A relief valve for transformer oil needs one gasket that seals the closed disc on a 180 mm circle and then keeps a second, wider seal for the first millimetres of lift, so that the disc snaps open. Measured from the seat plane, the disc's flat face closes at 8.5 mm. Its skirt, 116 mm in inside radius, slides down past the seat's 113 mm edge and can shift 0.75 mm sideways. A collar of 87.2 mm radius stands inside the gasket. A clamp ring from 92.8 to 112 mm radius stops 2.5 mm above the seat on twelve posts, 9.2 mm thick, on 104 mm radius. Springs close the disc with 1.65 kN, it opens at 69 kPa, and the oil and air range from -40 to 80 °C. Yearly need: 3,000.

Both seals come from one compression moulding in nitrile, which stands mineral oil; the grade must be proved at -40 °C.

The main seal is a bead 5 mm wide, centred on 90 mm radius. It is 9.7 mm high, so the disc squeezes it by 1.2 mm. A 3 mm web runs outward under the clamp ring, which presses it to 2.5 mm. Twelve 10 mm holes clear the posts.

Beyond the seat's edge the web becomes a flat lip, tapering from 1.6 to 0.8 mm. It ends at 117 mm radius, 1 mm more than the skirt, so it still touches all round when the disc has shifted by 0.75 mm. Being thin, it bends down with the skirt and adds little drag. The mould parts away from the lip's sealing edge.

The part in OpenSCAD (millimetres):

```openscad
// Valve gasket. One moulding: the bead seals under the disc; the flat lip is bent down by its skirt, and holds on after the bead has opened.

$fn = 96;

SEAT_Z = 75;
SEAT_R = 113;
SEAL_R = 90;
BEAD_W = 5;
WEB_T = 3;
LIP_ROOT = 1.6;
LIP_TIP = 0.8;
BEAD_SQUEEZE = 1.2;
LIP_SQUEEZE = 1;
RING_SCREW_R = 104;
RING_SCREWS = 12;
RING_PAD_D = 9;
DISC_Z = 83.5;
SKIRT_R = 116;

inside = SEAL_R - BEAD_W / 2;
outside = SEAL_R + BEAD_W / 2;
top = DISC_Z + BEAD_SQUEEZE - SEAT_Z;
bead_fillet = 2;
eps = 0.01;

module section() {
    // web and lip
    polygon([
        [inside, 0],
        [SEAT_R, 0],
        [SEAT_R, WEB_T - LIP_ROOT],
        [SKIRT_R + LIP_SQUEEZE, WEB_T - LIP_TIP],
        [SKIRT_R + LIP_SQUEEZE, WEB_T],
        [inside, WEB_T]
    ]);
    // bead, rounded at the top
    hull() {
        translate([inside, 0])
            square([BEAD_W, WEB_T]);
        for (x = [inside + bead_fillet, outside - bead_fillet])
            translate([x, top - bead_fillet])
                circle(r = bead_fillet, $fn = 32);
    }
}

module ring_holes() {
    for (k = [0 : RING_SCREWS - 1])
        rotate([0, 0, (k + 0.5) * 360 / RING_SCREWS])
            translate([RING_SCREW_R, 0, -eps])
                cylinder(r = RING_PAD_D / 2 + 0.5, h = WEB_T + 2 * eps);
}

module gasket() {
    difference() {
        rotate_extrude($fn = 240)
            section();
        ring_holes();
    }
}

gasket();
```
